On a firefighting robot, the water cannon bolts to a DN80 PN16 flange that we still have to design: 200 mm across, with eight M16 bolts on a 160 mm circle, put in from above. The supply pipe rises through a 96 mm hole in the deck and ends level with the flange's top face, with an outside G3 thread on its last 34 mm. The deck's skin lies 38 mm below that face, and must be able to lift off over the pipe. A rubber ring of 112 mm outside diameter seals the deck hole and is 1.6 mm thick when squeezed. Four screws on a 140 mm circle have 22 mm washers on the deck. Between the cannon and our flange lies a flat rubber gasket, 76 mm inside and 140 mm outside, which also covers the pipe's end and so keeps the water out of the thread. Water reaches 12 bar, the jet pushes sideways with 2.4 kN, 344 mm above the face, and the cannon's drive twists with 41 N m. Yearly need: 60.

The deck has to pass over the pipe, so the flange can't be welded on. It screws onto the G3 thread. I turn it from thick stainless 304 tube, which suits the water and the pipe.

The plate is 18 mm thick, 2 mm under the standard. Only 20 mm is left under it, hardly enough for nuts and a spanner, so the eight bolt holes are tapped. The jet's moment is 2.4 × 344 = 826 N m, or about 2.6 kN on the worst bolt, and pressure adds 0.7 kN. That is little for M16.

Below the plate a hub of 114 mm reaches down 36.4 mm from the face and squeezes the rubber ring to its 1.6 mm. It covers the ring and passes inside the washers with 2 mm to spare. The thread stops 4 mm short of the hub's end, where the bore opens to 90 mm. Two M8 set screws through the hub lock the thread, because the drive's twist could otherwise unscrew it.

The part in CadQuery (millimetres):

```python
"""Deck flange."""

import math
import cadquery as cq

SEATED = 1.6
G3 = 87.9
DECK_T = 2
DECK_Z = 688
FLANGE_D, FLANGE_T, FLANGE_PCD, FLANGE_BOLTS, FLANGE_Z = 200, 18, 160, 8, 728  # EN 1092-1 DN80 PN16, but 2 thinner
FLANGE_HUB, LOCK_Z, LOCK_ANGLES = FLANGE_Z - DECK_Z - DECK_T - SEATED, -26, (90, 180)


def polar(radius, angle):
    return radius * math.cos(math.radians(angle)), radius * math.sin(math.radians(angle))


hub = FLANGE_HUB
flange = (
    cq.Workplane("XZ")
    .polyline([
        (G3 / 2, 0),
        (FLANGE_D / 2 - 1, 0),
        (FLANGE_D / 2, -1),
        (FLANGE_D / 2, 1 - FLANGE_T),
        (FLANGE_D / 2 - 1, -FLANGE_T),
        (114 / 2, -FLANGE_T),
        (114 / 2, 1 - hub),
        (114 / 2 - 1, -hub),
        ((G3 + 2.1) / 2, -hub),
        ((G3 + 2.1) / 2, 4 - hub),
        (G3 / 2, 4 - hub),
    ])
    .close()
    .revolve(360, (0, 0, 0), (0, 1, 0))
)
flange = flange.cut(
    cq.Workplane("XY")
    .polarArray(FLANGE_PCD / 2, 22.5, 360, FLANGE_BOLTS)
    .circle(16 / 2)
    .extrude(-FLANGE_T)
)
for angle in LOCK_ANGLES:
    plane = cq.Plane(origin=(*polar(57, angle), LOCK_Z), xDir=(0, 0, 1), normal=(*polar(1, angle), 0))
    flange = flange.cut(cq.Workplane(plane).circle(8 / 2).extrude(-16))

result = flange
```
